A toy boxing robot's right upper arm swings freely outward by 60 degrees as the body spins. From its hinge, a 2.5 mm fore-and-aft pin in a fork 7.2 mm wide, the elbow lies 34.7 mm out and 24.9 mm down. There the forearm, bent 29 degrees forward and 9 outward, has a socket 10 mm deep, 6.4 mm in diameter with flats 5.3 mm apart; its top 3.6 mm is opened to at least 7.5 mm, and the joint is glued. The fist's centre is 46 mm out, 62 mm down and 20 mm forward, and takes 15 N from any side. A post in the fork gives both stops: its flank runs from 6 mm inboard, 13 mm down, to 5.4 mm inboard, 0.2 mm down; its sloping top rises from there to 7.7 mm inboard, 0.7 mm up. A shoulder cover sits 7.5 mm above the hinge, 10 mm out, held by a 2.3 x 8 mm tapping screw through 1.5 mm of the cover. 200,000 a year.

A fore-and-aft blow is the worst case. Where the round strut leaves the shoulder, 15 N acts on a lever of about 52 mm: 780 N mm on a section modulus of about 21 mm³ gives 37 MPa, and twist brings it to about 40. Plain ABS yields too near that, so the arm is moulded in PC-ABS; a blow test has to confirm it.

The strut is 6.6 mm thick and curves down to the elbow, ending in a flatted tenon that sets the forearm's angle. A groove 2 mm deep along its back thins the section against sink marks. It starts 17.5 mm out, so the neck next to the hinge stays deep and square, with only small core holes and the cover's screw hole.

The hub is 6.8 mm wide in the fork. Below it a heel bears flat on the post's flank: 15 N × 77 / 9.3 = 124 N on 6 mm², about 21 MPa. Above it a tail meets the post's top after 60 degrees.

CAD program (build123d, mm):

```python
"""Right arm."""

import math
from build123d import *

DRAFT = 1
CORE_DRAFT = 0.6
PILOT = 1.8
BOSS = 4.8
SHOULDER_X, SHOULDER_Z = 29, 115
SHOULDER_SWING = 60
TRUNK_TOP = 102.5
FORK_GAP = 7.2
HINGE_PIN = (2.5, 12)
STRUT_D, STRUT_R, STRUT_CENTRE, STRUT_SWEEP = 6.6, 39, (-1.5, -39.5), 68  # thickness; radius, centre and degrees of the arc that it follows
STRUT_GROOVE = (1.8, 2, 17.5)  # width, depth and start
ARM_HUB_D, ARM_HUB_WIDTH = 9, 6.8
ARM_NECK = [(0, -4.3), (9, -5.2), (17.6, -9.2), (17.6, -1.8), (11, 3), (0, 4.3)]  # deep and square inside the shoulder cover, where a punch twists it most
ARM_CORES, ARM_CORE_D = ((5.2, -2.5), (14.6, -5.5)), 2.2  # place and floor of its core holes
TAIL_ANGLE, TAIL_LENGTH, TAIL_HALF = 100, 9, 2
HEEL_FACE, HEEL_HALF = (4.7, 2.7), 1.5  # top and bottom of its face, up the ledge's post; half its width
CARRIER_SCREW_X, CARRIER_SEAT = 10, 7.5
ELBOW_BEND, ELBOW_SPLAY = 29, 9
TENON_D = 6.4
TENON_FLATS = 5.2
TENON_LENGTH = 10


def tan(angle):
    return math.tan(math.radians(angle))


def polar(r, angle, about=(0, 0)):
    return (about[0] + r * math.cos(math.radians(angle)), about[1] + r * math.sin(math.radians(angle)))


def bearing(a, b):
    return math.degrees(math.atan2(b[1] - a[1], b[0] - a[0]))


def top(z):
    return Plane.XY.offset(z)


def front(y):
    """Sketched in x and z, looking out toward -y."""
    return Plane.XZ.offset(-y)


def side(x):
    """Sketched in y and z, looking out toward +x."""
    return Plane.YZ.offset(x)


def oblong(u0, u1, v0, v1, r=0):
    return [(u0, v0, r), (u1, v0, r), (u1, v1, r), (u0, v1, r)]


def sketch(plane, corners, inset=0):
    """An outline of corners (u, v) or (u, v, radius), drawn inset inside its lines."""
    points = [Vector(c[0], c[1]) for c in corners]
    turn = math.copysign(1, sum(a.cross(b).Z for a, b in zip(points, points[1:] + points[:1])))
    runs = []
    for k, corner in enumerate(corners):
        u, v = (points[k] - points[k - 1]).normalized(), (points[(k + 1) % len(points)] - points[k]).normalized()
        at = points[k] + Vector(-u.Y - v.Y, u.X + v.X) * (turn * inset / (1 + u.dot(v)))
        if len(corner) > 2 and corner[2]:
            r, half = max(corner[2] - inset * math.copysign(1, turn * u.cross(v).Z), 0.25), math.acos(u.dot(v)) / 2
            runs.append((at - u * r * math.tan(half), at + (v - u).normalized() * r * (1 / math.cos(half) - 1), at + v * r * math.tan(half)))
        else:
            runs.append((at,))
    edges = []
    for run, following in zip(runs, runs[1:] + runs[:1]):
        edges += [Edge.make_three_point_arc(*run)] if len(run) > 1 else []
        edges.append(Edge.make_line(run[-1], following[0]))
    return plane * Face(Wire(edges))


def pad(plane, corners, height, draft=0, inset=0, mode=Mode.ADD):
    """An outline extruded from its plane, narrowing by draft."""
    if not draft:
        return extrude(sketch(plane, corners, inset), height, dir=plane.z_dir, mode=mode)
    return loft([sketch(plane, corners, inset), sketch(plane.offset(height), corners, inset + abs(height) * tan(draft))], ruled=True, mode=mode)


def pocket(plane, corners, depth, draft=0, inset=0):
    return pad(plane, corners, depth, draft, inset, Mode.SUBTRACT)


def trim(plane, corners, height, draft=0, inset=0):
    """Keeps what lies inside the extruded outline."""
    return pad(plane, corners, height, draft, inset, Mode.INTERSECT)


def bosses(plane, spots, d, height, draft=0, mode=Mode.ADD):
    """Round bosses of diameter d on their plane, narrowing by draft."""
    seats = [Plane(plane.from_local_coords(tuple(s)), plane.x_dir, plane.z_dir * math.copysign(1, height)) for s in spots]
    rounds = [Solid.make_cone(d / 2, d / 2 - abs(height) * tan(draft), abs(height), s) if draft else Solid.make_cylinder(d / 2, abs(height), s) for s in seats]
    return add(rounds, mode=mode)


def holes(plane, spots, d, depth, draft=0):
    return bosses(plane, spots, d, depth, draft, Mode.SUBTRACT)


def pilots(plane, spots, depth):
    """Cored holes for the tapping screws."""
    return holes(plane, spots, PILOT + 0.1, depth, CORE_DRAFT)


ORIGIN = [(0, 0)]
FAR = oblong(-90, 90, -90, 90)
ELBOW = polar(STRUT_R, 90 - STRUT_SWEEP, STRUT_CENTRE)


def elbow_place(hand):
    """The elbow of the left (1) or right (-1) arm, with z up the forearm."""
    return Pos(hand * ELBOW[0], 0, ELBOW[1]) * Rot(-ELBOW_BEND, 0, 0) * Rot(0, -hand * ELBOW_SPLAY, 0) * Rot(0, 0, 90 - 90 * hand)


def ledge_outline():
    """The post against whose side the arm's heel rests, and the ledge on it that the arm's tail meets at the top of its swing."""
    way = TAIL_ANGLE + SHOULDER_SWING
    face = [polar(r, way, polar(TAIL_HALF, way + 90, (SHOULDER_X, SHOULDER_Z))) for r in (5, 7.5)]
    return [(19.3, TRUNK_TOP - 0.5), (23, TRUNK_TOP - 0.5), *face]


def make_left_arm():
    centre = Axis((STRUT_CENTRE[0], 0, STRUT_CENTRE[1]), (0, 1, 0))
    section = Plane((STRUT_CENTRE[0], 0, STRUT_CENTRE[1] + STRUT_R), (0, 0, -1), (1, 0, 0))
    elbow = Plane(elbow_place(1))
    tail = [polar(r, TAIL_ANGLE, polar(TAIL_HALF, TAIL_ANGLE + way)) for r, way in ((0, -90), (TAIL_LENGTH, -90), (TAIL_LENGTH, 90), (0, 90))]
    post = [(x - SHOULDER_X - FORK_GAP / 2 * tan(CORE_DRAFT), z - SHOULDER_Z) for x, z in ledge_outline()[1:3]]  # its flank at the middle of the fork, where draft has thinned the post
    heel = [(-3, -2), *(polar(r, bearing(*post), post[0]) for r in HEEL_FACE), (-3.8, -11.2, 1), (5, -4)]
    with BuildPart() as tenon:
        bosses(elbow, ORIGIN, TENON_D - 0.06, -TENON_LENGTH, CORE_DRAFT)
        trim(elbow, oblong(-5, 5, -TENON_FLATS / 2, TENON_FLATS / 2), -TENON_LENGTH)
    with BuildPart() as coring:  # a round-bottomed groove down the back of the strut
        half, floor = STRUT_GROOVE[0] / 2, STRUT_D / 2 - STRUT_GROOVE[1]
        groove = [(floor, STRUT_R - half, half - 0.05), (floor, STRUT_R + half, half - 0.05), (4, STRUT_R + half + 0.1), (4, STRUT_R - half - 0.1)]
        revolve(sketch(Plane((STRUT_CENTRE[0], 0, STRUT_CENTRE[1]), (0, 1, 0), (1, 0, 0)), groove), centre, STRUT_SWEEP + 1)
        pocket(side(STRUT_GROOVE[2]), FAR, -30)
    with BuildPart() as arm:
        revolve(section * Face(Wire.make_circle(STRUT_D / 2)), centre, STRUT_SWEEP)
        add([Solid.make_sphere(STRUT_D / 2 + 0.15, elbow), tenon.part])
        for s in (1, -1):
            bosses(front(0), ORIGIN, ARM_HUB_D, s * ARM_HUB_WIDTH / 2, DRAFT)
            pad(front(0), tail, s * 3, DRAFT)
            pad(front(0), heel, s * HEEL_HALF, CORE_DRAFT)  # bears square on the torso's post
            pad(front(0), ARM_NECK, s * (ARM_HUB_WIDTH / 2 - 0.05), DRAFT)
        bosses(top(-2), [(CARRIER_SCREW_X, 0)], BOSS + 0.2, CARRIER_SEAT + 2)
        add(coring.part, mode=Mode.SUBTRACT)
        for x, floor in ARM_CORES:
            holes(top(5), [(x, 0)], ARM_CORE_D, floor - 5, CORE_DRAFT)
        holes(front(ARM_HUB_WIDTH / 2), ORIGIN, HINGE_PIN[0] + 0.2, ARM_HUB_WIDTH)
        pilots(top(CARRIER_SEAT), [(CARRIER_SCREW_X, 0)], -9)
    return arm.part


with BuildPart() as arm:
    add(make_left_arm().mirror(Plane.YZ))

result = arm.part
```
